Background: on each side of a tracked vehicle one long beam carries the wheel arms and guides the idler that tensions the track. Distances run rearward from the beam's front end.

1. Three pivot pins of 25 mm cross the beam at mid-height, at 299.5, 547 and 1,004.5 mm. Each is welded to the beam and to a plate on its inner face, 40 mm wide, 60 mm high and 6 mm thick, which spreads the pin's moment.
2. Three frame joints, 54 mm wide and 60 mm high, meet its inner face at 129, 375 and 929 mm.
3. A sliding idler carrier of 30 x 50 mm enters the front end to a depth of 279 mm, with a plastic guide around it.
4. Each end pivot carries 1.1 kN standing and five times that in jolts. The wheels run 66 mm outside the beam's middle.
5. The wheel arms start 24 mm outside the beam's middle. Their rubber buffers and steel stops bear on its underside, up to 95 mm before and behind each end pivot.
6. Mud, water and stones.
7. 100 a year.

Twist decides the section. With the wheels 66 mm outboard, 1.1 kN turns the beam by 72 N m. A closed 40 x 60 x 2 tube takes that at 8 MPa. An open channel of the same outline and wall would reach about 400 MPa in plain torsion, more than S355 stands even at rest.

The hollow also does the second job. Its inside of 36 x 56 mm takes the 30 x 50 carrier and leaves 3 mm a side for the guide. At 40 mm wide it stays 4 mm clear of the wheel arms.

I saw it to 1,114 mm, which carries it 110 mm past the last pivot. The three 25 mm holes go through both walls in one jig, so the pins stand parallel. The first hole begins 287 mm from the front, 8 mm behind the carrier's deepest position.

CAD program (build123d, mm):

```python
"""Track beam, along z from its front end at z = 0; the _Y values count from a datum on the vehicle, 226 ahead of that end."""

import math
from build123d import *

WHEEL_PITCH = 235
WHEEL_Y = [408 + k * WHEEL_PITCH for k in range(5)]
BEAM_W = 40
BEAM_H = 60
BEAM_Y = (226, 1340)
ARM_REACH = 105
PIVOT_D = 25
BOGIE_Y = [WHEEL_Y[0] + WHEEL_PITCH / 2, WHEEL_Y[3] + WHEEL_PITCH / 2]
ARM_Y = WHEEL_Y[2] - ARM_REACH
PIVOT_Y = [BOGIE_Y[0], ARM_Y, BOGIE_Y[1]]
TUBE_WALL = 2
TUBE_R = 3


def sin(angle):
    return math.sin(math.radians(angle))


def cos(angle):
    return math.cos(math.radians(angle))


def tube(width, height, wall, length, start=0, end=0):
    """Hollow section along z from 0; start and end are mitres that lean across its width."""
    with BuildPart() as part:
        with BuildSketch(Plane.XY.offset(-width)):
            RectangleRounded(width, height, TUBE_R)
            RectangleRounded(width - 2 * wall, height - 2 * wall, max(TUBE_R - wall, 0.5), mode=Mode.SUBTRACT)
        extrude(amount=length + 2 * width)
        split(bisect_by=Plane((0, 0, 0), z_dir=(-sin(start), 0, cos(start))))
        split(bisect_by=Plane((0, 0, length), z_dir=(sin(end), 0, -cos(end))))
    return part.part


with BuildPart() as part:
    add(tube(BEAM_W, BEAM_H, TUBE_WALL, BEAM_Y[1] - BEAM_Y[0]))
    with Locations([Plane.YZ * Pos(0, y - BEAM_Y[0]) for y in PIVOT_Y]):
        Hole(PIVOT_D / 2)

result = part.part
```
